A vacuum gripper's pump, valve and switch need a cover that carries no load. It stands between a rear plate and a front bar. Datum: tool axis, z = 0 at the robot's flange.

- Rear plate: 78 × 76 mm, 22 mm corners, face at z = 6, with a locating lip of 72.6 × 70.6 mm, 2 mm high.
- Front bar: 52 mm wide in y at its middle, flat at z = 63. Four 7 mm hexagonal posts at (±28, ±9) tie it to the plate.
- Pump, valve and switch stand on the bar, within 36 × 49 mm, and enter with it from the front.
- Four 11 mm ways for screws and key run through at (±17.7, ±17.7).
- Side -y: a display pane, 23.9 × 7.9 mm, at z = 36; an M3 screw for a cable clip at x = -17, z = 47.
- Side +y: a grommet for an 8 mm hole at z = 19.
- The pump gives off up to 6 W.
- 1,000 a year.

The posts carry the bar, so this is only a shell. It is moulded in PC-ABS with 2.5 mm walls and 1° of draft, narrowing toward the front. Its rim stops at z = 6.5, 0.5 mm short of the plate's face, so that the shell is not clamped. A gap of 0.1 mm would be too little: a moulding 56.5 mm long varies by about ±0.2 mm, and PC-ABS grows by some 55 × 10⁻⁶ per K more than the brass posts, which takes up 0.1 mm in 32 K. A clamped shell would carry load, and take some of the pull that should press the bar onto its posts. With 0.5 mm, even a shell that is 0.2 mm too long can warm by over 90 K before it touches the plate, and 1.5 mm of the lip still locates it. The shell can slide by the gap that is left, which a cover without load can bear. Inside, it fits over the plate's lip with 0.2 mm a side.

The front face has one opening of 40 × 51 mm, through which pump, valve and switch pass while they stand on the bar. The four screw ways run into its edge. The posts get round holes of 8.6 mm.

Everything on the flanks is grouped on two opposite sides, so two slides in the mould form it all. One makes the display's window, the clip's hole and four vents of 3.5 × 14 mm for the pump's heat; the other makes the lead's hole. A flat inside the wall gives the clip's nut a seat, and runs out at the rim so that the core can leave.

The model, in FreeCAD:

```python
"""Gripper case."""

from math import cos, radians, sin, tan
import FreeCAD as App
import Part
from FreeCAD import Vector

MOULD_DRAFT = 1
FLANGE_CIRCLE = 50
COUPLING = 8
GRIPPER, GRIPPER_CORNER, GRIPPER_SPACER, GRIPPER_WALL = (78, 76), 22, 55, 2.5
GRIPPER_FRONT = COUPLING + GRIPPER_SPACER
GRIPPER_POSTS = [(x, y) for x in (-28, 28) for y in (-9, 9)]
DISPLAY, DISPLAY_Z, VENT, VENT_Z, VENT_PITCH = (24, 8), 36, (3.5, 14), 50.5, 8
GRIPPER_LEAD_Z = 19
BAR_HUB = (70, 52)
PUMP = (36, 20, 30)
LEAD_CLIP_AT = (-17, 47)
NUT = (5.5, 2.4)
KEY_WAY = 11  # the four flange screws and their key pass through the closed gripper
CLEAR = {2: 2.4, 3: 3.4, 4: 4.5, 6: 6.6, 8: 9, 10: 11}


def polar(r, angle):
    return r * cos(radians(angle)), r * sin(radians(angle))


def circle_of(r, count, start=0):
    return [polar(r, start + 360 * k / count) for k in range(count)]


def outline(arcs):
    """A closed wire of the arcs, joined by straight lines."""
    edges = []
    for arc, following in zip(arcs, arcs[1:] + arcs[:1]):
        edges += [arc, Part.makeLine(arc.valueAt(arc.LastParameter), following.valueAt(following.FirstParameter))]
    return Part.Wire(edges)


def rounded(size, corner, y=0, z=0, grow=0):
    dx, dy = size[0] / 2 - corner, size[1] / 2 - corner
    centres = [(dx, dy), (-dx, dy), (-dx, -dy), (dx, -dy)]
    return outline([
        Part.makeCircle(corner + grow, Vector(cx, y + cy, z), Vector(0, 0, 1), 90 * k, 90 * k + 90)
        for k, (cx, cy) in enumerate(centres)
    ])


def circle(r, x, y, z=0):
    return Part.Wire(Part.makeCircle(r, Vector(x, y, z)))


def lean(height, angle=MOULD_DRAFT):
    return height * tan(radians(angle))


TOOL_SCREWS = circle_of(FLANGE_CIRCLE / 2, 4, 45)
COUPLING_LEVELS = (-4, 0, 2.5, 6)  # steps of the rear plate; the last is its face, from which the lip stands


def slots(z):
    """The row of vents, centred at height z."""
    r = VENT[0] / 2
    reach = VENT[1] / 2 - r
    row = []
    for k in range(4):
        x = (k - 1.5) * VENT_PITCH
        row.append(outline([
            Part.makeCircle(r, Vector(x, z + reach, 0), Vector(0, 0, 1), 0, 180),
            Part.makeCircle(r, Vector(x, z - reach, 0), Vector(0, 0, 1), 180, 360),
        ]))
    return row


def gripper_flank(side, z, x=0):
    """A place on the case, its z pointing outward."""
    return App.Placement(
        Vector(x, side * (GRIPPER[1] / 2 - lean(z - COUPLING_LEVELS[3])), z),
        App.Rotation(Vector(1, 0, 0), -side * 90),
    )


LEAD_CLIP_SEAT = gripper_flank(-1, *LEAD_CLIP_AT[::-1]) * App.Placement(
    Vector(0, 0, 0), App.Rotation(Vector(1, 0, 0), -MOULD_DRAFT)
)  # where the cable clip sits on the leaning wall


def gripper_windows(side):
    """What a side core forms: the display's window, the vents and the clip's hole at -y, the lead's hole at +y."""
    if side < 0:
        wires = [rounded(DISPLAY, 2, y=DISPLAY_Z), *slots(VENT_Z), circle(CLEAR[3] / 2, *LEAD_CLIP_AT)]
    else:
        wires = [circle(4, 0, GRIPPER_LEAD_Z)]
    cores = []
    for wire in wires:
        face = Part.Face(wire).rotated(Vector(0, 0, 0), Vector(1, 0, 0), 90)
        face = face.translated(Vector(0, side * (GRIPPER[1] / 2 - 5), 0))
        cores.append(face.extrude(Vector(0, side * 60, 0)))
    return cores


def gripper_body(wall):
    rim = COUPLING_LEVELS[3] + 0.5  # stays clear of the rear plate when the shell is long and warm
    top = GRIPPER_FRONT - wall
    body = Part.makeLoft([
        rounded(GRIPPER, GRIPPER_CORNER, z=rim, grow=-wall),
        rounded(GRIPPER, GRIPPER_CORNER, z=top, grow=-wall - lean(top - rim)),
    ], True, True)
    body = body.makeFillet(4 - wall, [e for e in body.Edges if e.CenterOfMass.z > top - 0.01])
    if wall:  # a flat for the clip's nut runs out at the rim
        width = NUT[0] * 0.6
        flat = Part.makeBox(width, GRIPPER_FRONT, wall, Vector(-width, NUT[0] - GRIPPER_FRONT, -2 * wall))
        body = body.fuse(flat.transformed(LEAD_CLIP_SEAT.toMatrix()))
    return body


outside, room = gripper_body(0), gripper_body(GRIPPER_WALL)
windows = [core for side in (1, -1) for core in gripper_windows(side)]
case = outside.cut(room).cut(windows)

# pump, valve and switch pass, standing on the front bar
openings = [rounded((PUMP[0] + 4, BAR_HUB[1] - 1), 4, z=GRIPPER_FRONT)]
# the standoffs pass, and carry the bar without the case
openings += [circle(4.3, x, y, GRIPPER_FRONT) for x, y in GRIPPER_POSTS]
openings += [circle(KEY_WAY / 2 + 0.5, x, y, GRIPPER_FRONT) for x, y in TOOL_SCREWS]
passages = [Part.Face(wire).extrude(Vector(0, 0, -GRIPPER_WALL)) for wire in openings]
case = case.cut(passages[0].multiFuse(passages[1:]).removeSplitter())

result = case.removeSplitter()
Part.show(result)
```
